Two rows of curved fingers close under a sack and carry it. This part is one finger. The datum is its jaw shaft's axis, x outward and z up, with the jaw open.

- Shaft: 34 mm in diameter; the twin shaft is 260 mm away, inward.
- Two round bars, 12 mm, tie the row together at x 100, z 28 and at x 174, z −105.
- Open, the two rows must let a sack 480 mm wide pass.
- Shut, after turning 46° inward, the tips must come within 30 mm of each other, with room for a sack 220 mm thick beneath the housing, whose foot is at z −37.
- If one finger alone catches on a pallet, it takes 1.3 kN at its tip, square to the line from the shaft.
- It mustn't cut woven or paper sacks.

Quantity: 1,800 a year.

The finger is a flat hook, laser-cut from 6 mm S355. Any curve costs the cutter the same, so the outline can follow the load.

It runs outward from the shaft over a hump, then curves down to a tip at x 145, z −307. Open tips stand about 544 mm apart inside. After 46° the tip centres are about 19 mm apart, and some 280 mm below the housing's foot.

Depth grows from the tip upward, to about 38 mm at the belly. With 1.3 kN at one tip the highest stress is about 210 MPa, some 50 mm above the tip, where the force has a lever of 35 mm and the finger is 15.4 mm deep, with rounded edges. That leaves S355, which yields at 355 MPa, a good reserve.

The tip is rounded to a 4 mm radius to spare the sack, but only in outline. Across its 6 mm the cutter leaves square edges, which can cut woven or paper sacks. So after cutting, the edges on both faces are rounded to a 2 mm radius. This goes all round the outline, as the underside near the shaft can also press on a sack when the jaw is shut. The outline's own corners are eased to a 3 mm radius, so that the rounding runs on without a break. With square edges the stress near the tip would be about 190 MPa, so the rounding costs a tenth of the strength there. Holes for shaft and bars are 0.3 mm oversize, so the row threads together and lines up. Nothing in it sets the fingers' spacing of 80 mm, so a jig must hold them there, and square to the shaft, for welding.

CAD program (CadQuery, mm):

```python
"""Tine, lying flat: x is outward, y is the brief's z, and the thickness runs from z = 0 to 6. The origin is on the jaw shaft's axis."""

import math

import cadquery as cq

JAW_WAIST = (34, 89)
TINE_T = 6
TINE_ROOT_R = 24
TINE_BAR_D = 12
TINE_HUMP, TINE_MID, TINE_TIP = (100, 28), (174, -105), (145, -307)  # from the jaw's shaft
TINE_BACK, TINE_BELLY, HUMP_R = (198, -140), (160, -140), 17
TINE_EDGE_R, TINE_CORNER_R = 2, 3  # edges on both faces, and corners of the outline


def tine_outline():
    hump, tip, r = cq.Vector(*TINE_HUMP), cq.Vector(*TINE_TIP), TINE_ROOT_R

    def on_hump(angle):
        a = math.radians(angle)
        return hump + cq.Vector(HUMP_R * math.cos(a), HUMP_R * math.sin(a))

    crest, nape = on_hump(60), on_hump(140)
    throat = (hump.x - 22, -r)
    tip_end = tip - cq.Vector(4, 6).normalized() * (4 - math.sqrt(3))  # middle of the tip's arc, radius 4
    outline = (
        cq.Workplane("XY")
        .moveTo(0, -r)
        .threePointArc((-r, 0), (0, r))
        .lineTo(hump.x - 28, r)
        .lineTo(nape.x, nape.y)
        .threePointArc(on_hump(100), crest)
        .threePointArc(TINE_BACK, tip + cq.Vector(3, -2))
        .threePointArc(tip_end, tip + cq.Vector(-3, 2))
        .threePointArc(TINE_BELLY, throat)
        .close()
        .val()
    )
    return outline.fillet2D(TINE_CORNER_R, [v for v in outline.Vertices() if v.X > r])  # lets the edges' rounding run on


tine = (
    cq.Workplane("XY")
    .newObject([tine_outline()])
    .toPending()
    .extrude(TINE_T)
    .faces("|Z")
    .edges()
    .fillet(TINE_EDGE_R)
    .pushPoints([TINE_HUMP, TINE_MID])
    .circle(TINE_BAR_D / 2 + 0.15)
    .cutThruAll()
    .pushPoints([(0, 0)])
    .circle(JAW_WAIST[0] / 2 + 0.15)
    .cutThruAll()
)

result = tine
```
